A gear reducer hangs by its feet under a welded frame that can't be machined, so the gap at each bolt varies from 0 to 4 mm. We need a packing piece to level it.

At each bolt, the foot is pulled up against a milled pad, 45 wide. Along the pad the seat is 271 long between two stops, with M20 bolts 100 either side of its middle, on the pad's centreline. The fitter must be able to add or remove packing with the bolts slackened but still in place, from the pad's open long side.

Each bolt clamps with about 120 kN. The brake's torque adds up to 8.3 kN at a bolt. The place is oily and damp at times. There are eight bolts in a cart, so 480 packs a year.

The fitter can't take the bolts out, so the packing has to slide in round them: a plate with an open slot. I make it 66 x 45 mm. The width matches the pad. Along the seat, 33 mm on each side of the bolt stays 2.5 mm clear of the stop.

The slot is 22 wide for an M20 bolt, enters from one long side and ends in a half circle round the bolt's centre. About 2,280 mm² of steel remains, so 120 kN of clamping presses it with 53 MPa, well within S235.

The standard leaf is 2 mm, half of the range, so a pack goes from no leaf to two, with thinner sheet for the steps between. Leaves are laser-cut flat. Tumbling takes off the burr, which would otherwise hold the faces apart, and zinc keeps rust from changing the thickness.

CAD program (FreeCAD, mm):

```python
"""Reducer shim."""

import FreeCAD as App
import Part
from FreeCAD import Vector

REDUCER_PAD = (310, 45, 10)
SHIM_L = 66
SHIM_T = 2
CLEAR = {3: 3.2, 4: 4.5, 5: 5.5, 6: 7, 8: 9, 10: 11, 12: 13.5, 20: 22}
long = SHIM_L
wide = REDUCER_PAD[1]
t = SHIM_T

plate = Part.makeBox(long, wide, t, Vector(-long / 2, -wide / 2, 0))
corners = [e for e in plate.Edges if e.BoundBox.ZLength > t / 2]
plate = plate.makeFillet(3, corners)

# slot, open at the +y side
r = CLEAR[20] / 2
a = Vector(-r, wide, 0)
b = Vector(-r, 0, 0)
c = Vector(r, 0, 0)
d = Vector(r, wide, 0)
outline = Part.Wire([
    Part.LineSegment(a, b).toShape(),
    Part.Arc(b, Vector(0, -r, 0), c).toShape(),
    Part.LineSegment(c, d).toShape(),
    Part.LineSegment(d, a).toShape(),
])
slot = Part.Face(outline).extrude(Vector(0, 0, t))

result = plate.cut(slot).removeSplitter()
Part.show(result)
```
